The body of a robot's wrist swings ±135° in a fork and holds the tool's twist drive. Datum: the point where bend axis (z) and twist axis (x) cross.

- Fork cheeks at z ±37; the fork's web comes to within 63 mm behind the datum at y 0, and slopes back to 72 mm at y ±20 and 94 mm at y ±50.
- Bend zero: a gauge blade enters a slot 4 mm wide at x 0, in the underside of the cheek on the bend reducer's side, and a like slot in the body.
- Bend reducer's output, 50 across, face at z 26: six M5 on a 22 circle, dowel 4 at radius 21. The screws go in from the opposite side.
- Its input shaft's bearing, 11 × 5, from z 20.5 to 25.5, with 1 mm below it for a shim.
- Pivot sleeve: spigot 32, flange at z -35, six M3 on a 39 circle.
- Twist unit: bearing carrier 26 across, with a flange 62 across seated at x 50; eight M3 on a 54 circle.
- Mitre gears, 21.4 mm across, meet at the datum in grease, which must be changeable.
- Bend torque 44 Nm at peak.
- 600 a year, in spatter.

Two drives meet at right angles in a closed grease room, so the body is a block with two crossing bores. It rides at the end of the arm, which calls for aluminium; A356 sand-cast round a core gives the bores roughly and the rounded outside finished.

The sides are faced at ±35 mm, 2 mm clear of each cheek. The back is rounded to 36 mm about the bend axis and swings well clear of the web. The front's corners swing at 71 mm; at 135° they stand 68 mm behind the datum at y ±19, where the sloping web leaves them 3 mm.

The 32 mm pivot bore runs on to an 8 mm floor behind the bend reducer. M5 heads on the 22 circle reach 30.5 mm across, so they pass down that bore and clamp the floor to the output.

The front ends at x 62, with a 62 mm seat that centres both carrier and twist unit; about 4 mm of wall stays round it. Recesses take O-rings at the bend output and the carrier. M6 grease ports open above and below the gears. The casting is painted outside.

The part in build123d (millimetres):

```python
"""Wrist body."""

from bisect import bisect
from itertools import accumulate
from math import copysign, cos, hypot, pi, radians, sin, sqrt, tan
from typing import NamedTuple
from build123d import *

class Seat(NamedTuple):
    """A round machined recess or face, cut along axis from top to floor. lead: chamfer of a seat that fits (H7)."""
    axis: str
    d: float
    top: float
    floor: float
    at: tuple = (0, 0)
    lead: float = 0
    island: float = 0


class Pocket(NamedTuple):
    """A machined rectangle from corner lo to corner hi. Without a corner radius it is an open face. band: only its rim is cut, so wide."""
    axis: str
    top: float
    floor: float
    lo: tuple
    hi: tuple
    r: float = 0
    band: float = 0


class Holes(NamedTuple):
    """A hole pattern. kind: drill, ream, sink (flat-bottomed), tap (blind), nut (tapped through), port (mouth tapped)."""
    axis: str
    kind: str
    d: float
    top: float
    floor: float
    points: list


class Wave(NamedTuple):
    """A strain wave unit with crossed roller bearing. Levels run from the ring's input face toward the output."""
    ring: float
    width: float
    output: float
    face: float
    generator: float
    bore: float
    ring_screw: float
    ring_points: list
    output_screw: float
    output_points: list
    dowel: tuple


def polar(r, angle, at=(0, 0)):
    return (at[0] + r * cos(radians(angle)), at[1] + r * sin(radians(angle)))


def ring(pcd, count, first=0.0, at=(0, 0)):
    return [polar(pcd / 2, first + 360 * k / count, at) for k in range(count)]


def grown(lo, hi, r, by):
    """A rounded rectangle, larger by so much all round."""
    return (lo[0] - by, lo[1] - by), (hi[0] + by, hi[1] + by), r + by


def zero_notch(axis, top, floor, a, b):
    """A slot 4 wide from a to b. At an axis's zero, one gauge blade enters the slots of both its links."""
    return Pocket(axis, top, floor, (a[0] - 2, a[1] - 2), (b[0] + 2, b[1] + 2), 1.8)


PITCH = {3: 0.5, 4: 0.7, 5: 0.8, 6: 1, 8: 1.25, 10: 1.5, 14: 1.5, 16: 1.5}  # ISO 261; M14 and M16 are fine
DRILL_POINT, TAP_RUNOUT, PORT_THREAD = 140, 2, 12  # degrees, pitches, mm
DRAFT = 1.5
DOWEL, DOWEL_DEPTH = 4, 5  # the pins that clock the links
O_RING_DEPTH = 1.6
PRESS = 0.01
SLIDE = 0.01
J5_REDUCER = Wave(70, 13, 50, 30, 48, 8 - PRESS, 3, ring(62, 8, 22.5), 5, ring(22, 6), (0, 21))
J6_REDUCER = Wave(62, 16, 35, 26.5, 40, 8 - PRESS, 3, ring(54, 8, 22.5), 3, [polar(14, a + b) for a in (90, 180, 270) for b in (-15, 15)], (6.5, 0))
J5_RING_Z = 56
PILOT_BEARING_Z = 20.5
PILOT_ROOM = 1
J5_OUTPUT_Z = J5_RING_Z - J5_REDUCER.face
J5_OUTPUT_O_RING = 32
J6_CARRIER_O_RING = 28
BODY_SIDE = 35
BODY_FRONT = 62
BODY_FLOOR = 18
J6_RING_X = 56
BODY_PORT_Y = 33
BODY_ROWS = [(x, -wide, wide, -high, high, n, 0) for x, wide, high, n in [(-36, 39, 36, 5), (22, 39, 38, 4.5), (44, 38, 37, 2.6), (67, 37, 34, 2)]]
PIVOT_SCREWS = ring(39, 6, 30)
BODY_CUTS = {
    "output side": Pocket("Z", BODY_SIDE + 6, BODY_SIDE, (-38, -40), (68, 40)),
    "output seat": Seat("Z", J5_REDUCER.output, BODY_SIDE, J5_OUTPUT_Z, lead=0.3),
    "output O-ring groove": Seat("Z", J5_OUTPUT_O_RING + 4, J5_OUTPUT_Z, J5_OUTPUT_Z - O_RING_DEPTH, island=J5_OUTPUT_O_RING - 2),
    "pilot bearing seat": Seat("Z", 11 + SLIDE, J5_OUTPUT_Z, PILOT_BEARING_Z - PILOT_ROOM, lead=0.3),
    "shaft hole": Holes("Z", "drill", 8, PILOT_BEARING_Z - PILOT_ROOM, BODY_FLOOR, [(0, 0)]),
    "output screw holes": Holes("Z", "drill", 5.5, J5_OUTPUT_Z, BODY_FLOOR, J5_REDUCER.output_points),
    "dowel hole": Holes("Z", "ream", DOWEL, J5_OUTPUT_Z, J5_OUTPUT_Z - DOWEL_DEPTH, [J5_REDUCER.dowel]),
    "pivot side": Pocket("Z", -BODY_SIDE - 6, -BODY_SIDE, (-38, -40), (68, 40)),
    "pivot seat": Seat("Z", 32, -BODY_SIDE, BODY_FLOOR, lead=0.5),
    "pivot threads": Holes("Z", "tap", 3, -BODY_SIDE, -BODY_SIDE + 7, PIVOT_SCREWS),
    "front face": Seat("X", 80, BODY_FRONT + 6, BODY_FRONT),
    "J6 reducer seat": Seat("X", J6_REDUCER.ring, BODY_FRONT, J6_RING_X - 6, lead=0.5),
    "carrier O-ring recess": Seat("X", J6_CARRIER_O_RING + 4, J6_RING_X - 6, J6_RING_X - 6 - O_RING_DEPTH),
    "carrier bore": Seat("X", 27, J6_RING_X - 6 - O_RING_DEPTH, 8),
    "J6 reducer threads": Holes("X", "tap", 3, J6_RING_X - 6, J6_RING_X - 15, J6_REDUCER.ring_points),
    "inlet spot face": Holes("Y", "sink", 14, 39, BODY_PORT_Y, [(0, 0)]),
    "grease inlet": Holes("Y", "port", 6, BODY_PORT_Y, 14, [(0, 0)]),
    "outlet spot face": Holes("Y", "sink", 14, -39, -BODY_PORT_Y, [(0, 0)]),
    "grease outlet": Holes("Y", "port", 6, -BODY_PORT_Y, -14, [(0, 0)]),
    "J5 zero notch": zero_notch("Y", -39, -29, (0, BODY_SIDE - 6), (0, BODY_SIDE + 1)),
}


def spot(axis, level, at=(0, 0)):
    """The point at a level along an axis; at holds its other two coordinates, in the order x, y, z."""
    return Vector({"X": (level, *at), "Y": (at[0], level, at[1]), "Z": (*at, level)}[axis])


def facing(side, level=0.0, at=(0, 0)):
    """The place on a face that looks toward side, such as "-Y"."""
    axis = side[1]
    return Plane(spot(axis, level, at), (0, 1, 0) if axis == "X" else (1, 0, 0), spot(axis, int(side[0] + "1"))).location


def side_of(cut):
    return ("+" if cut.top > cut.floor else "-") + cut.axis


def spun(points):
    """A body of revolution about z through (diameter, z)."""
    with BuildPart() as body:
        with BuildSketch(Plane.XZ):
            Polygon(*[(d / 2, z) for d, z in dict.fromkeys(points)], align=None)
        revolve(axis=Axis.Z)
    return body.part


def slab(axis, a, b, lo, hi, r=0.0):
    """A block between levels a and b along axis, its edges along that axis rounded."""
    p, q = spot(axis, min(a, b), lo), spot(axis, max(a, b), hi)
    with BuildPart() as block:
        with Locations((p + q) / 2):
            Box(*(q - p))
        if r:
            fillet(block.edges().filter_by(getattr(Axis, axis)), r)
    return block.part


def hole_profile(holes):
    d, depth = holes.d, abs(holes.top - holes.floor)
    if holes.kind in ("drill", "sink", "nut"):
        return [(0, 0), (d, 0), (d, -depth), (0, -depth)]
    pilot = d - 0.2 if holes.kind == "ream" else round((d - PITCH[d]) * 20) / 20
    if holes.kind == "port":
        depth, end = PORT_THREAD, depth + 0.3
    else:
        end = depth + (1 if holes.kind == "ream" else TAP_RUNOUT * PITCH[d])
    return [(0, 0), (d, 0), (d, -depth), (pilot, -depth), (pilot, -end), (0, -end - pilot / 2 / tan(radians(DRILL_POINT / 2)))]


def cutters(cut):
    """The solids that a machined feature takes away."""
    if isinstance(cut, Pocket):
        whole = slab(*cut[:6])
        return [whole - slab(*cut[:3], *grown(cut.lo, cut.hi, cut.r, -cut.band)) if cut.band else whole]
    if isinstance(cut, Holes):
        hole = spun(hole_profile(cut))
        return [facing(side_of(cut), cut.top, at) * hole for at in cut.points]
    depth = abs(cut.top - cut.floor)
    return [facing(side_of(cut), cut.top, cut.at) * spun([(cut.island, 0), (cut.d + 2 * cut.lead, 0), (cut.d, -cut.lead), (cut.d, -depth), (cut.island, -depth)])]


def machine(*cuts):
    """Cuts faces, seats and holes into the part that is being built."""
    for cut in cuts:
        add(cutters(cut), mode=Mode.SUBTRACT)


def outline(points, r=0.0):
    with BuildSketch() as sketch:
        Polygon(*(points if sum(a[0] * b[1] - a[1] * b[0] for a, b in zip(points, points[1:] + points[:1])) > 0 else points[::-1]), align=None)
        if r:
            fillet(sketch.vertices(), r)
    return sketch.sketch


def oblong(lo, hi, r=0.0):
    return outline([lo, (hi[0], lo[1]), hi, (lo[0], hi[1])], r)


def drafted(plane, sketch, up, down=0.0, draft=DRAFT):
    """A sketch on a parting plane, drawn up and down with draft."""
    with BuildPart() as body:
        for amount, way in ((up, 1), (down, -1)):
            if amount:
                half = Solid.extrude(sketch.face(), (0, 0, amount))
                half = half.draft(half.faces().sort_by(Axis.Z)[1:-1], Plane.XY, draft)
                add(plane * (half if way > 0 else half.mirror(Plane.XY)))
    return body.part


def section(x, y0, y1, z0, z1, n, mid, slope):
    """The outline across x: y0 to y1 wide at height mid, z0 to z1 high. n: 2 an ellipse, 6 nearly square."""
    y, half, edges = (y0 + y1) / 2, (y1 - y0) / 2, []
    for high, power in zip((z1 - mid, z0 - mid), n):
        lean = min(slope * abs(high), 0.6 * half)
        turns = [k * pi / 400 for k in range(401)]
        rise = [abs(sin(t)) ** (2 / power) if 0 < k < 400 else 0 for k, t in enumerate(turns)]
        fine = [Vector(x, y + (half - lean * r) * copysign(abs(cos(t)) ** (2 / power), cos(t)), mid + high * r) for t, r in zip(turns, rise)]
        run = [0, *accumulate((b - a).length for a, b in zip(fine, fine[1:]))]
        spots = [(bisect(run, s := run[-1] * k / 16) - 1, s) for k in range(1, 16)]
        points = [fine[0], *(fine[i] + (fine[i + 1] - fine[i]) * ((s - run[i]) / (run[i + 1] - run[i])) for i, s in spots), fine[-1]]
        ways = [Vector(0, -lean, way * high).normalized() * (run[-1] / 16) for way in (1, -1)]
        edges.append(Edge.make_spline(points, ways, parameters=list(range(17)), scale=False))
    return Wire(edges)


def barrel(row, depth, about):
    """Rows that close an end over depth, as a barrel about y or z."""
    x, y0, y1, z0, z1, n, mid = row
    y, rows = (y0 + y1) / 2, []
    for f in (0.12, 0.2, 0.3, 0.4, 0.5, 0.6, 0.7, 0.8, 0.87, 0.93, 0.97, 0.99, 1):
        fy, fz = (1, f) if about == "y" else (f, 1 - (1 - f) ** 4 * 1.3)
        rows.append((x + depth * (1 - sqrt(1 - f * f)), y + (y0 - y) * fy, y + (y1 - y) * fy, mid + (z0 - mid) * fz, mid + (z1 - mid) * fz, n, mid))
    return rows


def even(rows):
    """Rows at even steps, on curves that pass through the given ones and never overshoot them."""
    flat = [(*r[:5], *(r[5] if isinstance(r[5], tuple) else (r[5], r[5])), r[6]) for r in rows]
    steps = [hypot(b[0] - a[0], max(abs(v - u) for u, v in zip(a[1:5], b[1:5]))) for a, b in zip(flat, flat[1:])]
    rates = [[(v - u) / h for u, v in zip(a, b)] for a, b, h in zip(flat, flat[1:], steps)]
    slopes = [rates[0], *([2 * p * q / (p + q) if p * q > 0 else 0 for p, q in zip(a, b)] for a, b in zip(rates, rates[1:])), rates[-1]]
    out, count = [], min(max(round(sum(steps) / 13), 16), 56)
    for i in range(count):
        s, k = i * sum(steps) / (count - 1), 0
        while k < len(steps) - 1 and s > steps[k]:
            s, k = s - steps[k], k + 1
        t, h = s / steps[k], steps[k]
        r = [(1 + 2 * t) * (1 - t) ** 2 * a + t * (1 - t) ** 2 * h * p + t * t * (3 - 2 * t) * b + t * t * (t - 1) * h * q
             for a, b, p, q in zip(flat[k], flat[k + 1], slopes[k], slopes[k + 1])]
        out.append((*r[:5], (r[5], r[6]), r[7]))
    return out


def lofted(rows, start=None, end=None, draft=DRAFT, at=Plane.XY):
    """A smooth solid along x through rows (x, y0, y1, z0, z1, n, mid). start, end: (depth, axis) of a barrel that closes it."""
    rows = (barrel(rows[0], *start) if start else rows[:1]) + rows[1:-1] + (barrel(rows[-1], -end[0], end[1])[::-1] if end else rows[-1:])
    rows = even(rows)
    near = [(rows[max(k - 1, 0)], rows[min(k + 1, len(rows) - 1)]) for k in range(len(rows))]
    steep = [min(hypot(1, max(abs(b[1] - a[1]), abs(b[2] - a[2])) / (b[0] - a[0])), 4) for a, b in near]
    return Solid.make_loft([at * section(*r, tan(radians(draft)) * s) for r, s in zip(rows, steep)])


def wrist_body_pattern():
    with BuildPart() as body:
        add(lofted(BODY_ROWS, start=(36, "y"), at=Plane.XZ))
        add(drafted(Plane.XZ, oblong((-50, -50), (BODY_FRONT + 3.5, 50)), 50, 50), mode=Mode.INTERSECT)
    return body.part


def wrist_body_core():
    """The two bores that meet at the mitre gears, each with a print."""
    with BuildPart() as core:
        add(spun([(0, -69), (27, -68), (27, BODY_FLOOR - 3), (0, BODY_FLOOR - 3)]))
        add(facing("+X") * spun([(0, 0), (22, 0), (22, J6_RING_X - 3), (56, J6_RING_X - 3), (56, 90), (0, 91)]))
    return core.part


with BuildPart() as body:
    add(wrist_body_pattern())
    add(wrist_body_core(), mode=Mode.SUBTRACT)
    machine(*BODY_CUTS.values())

result = body.part
```
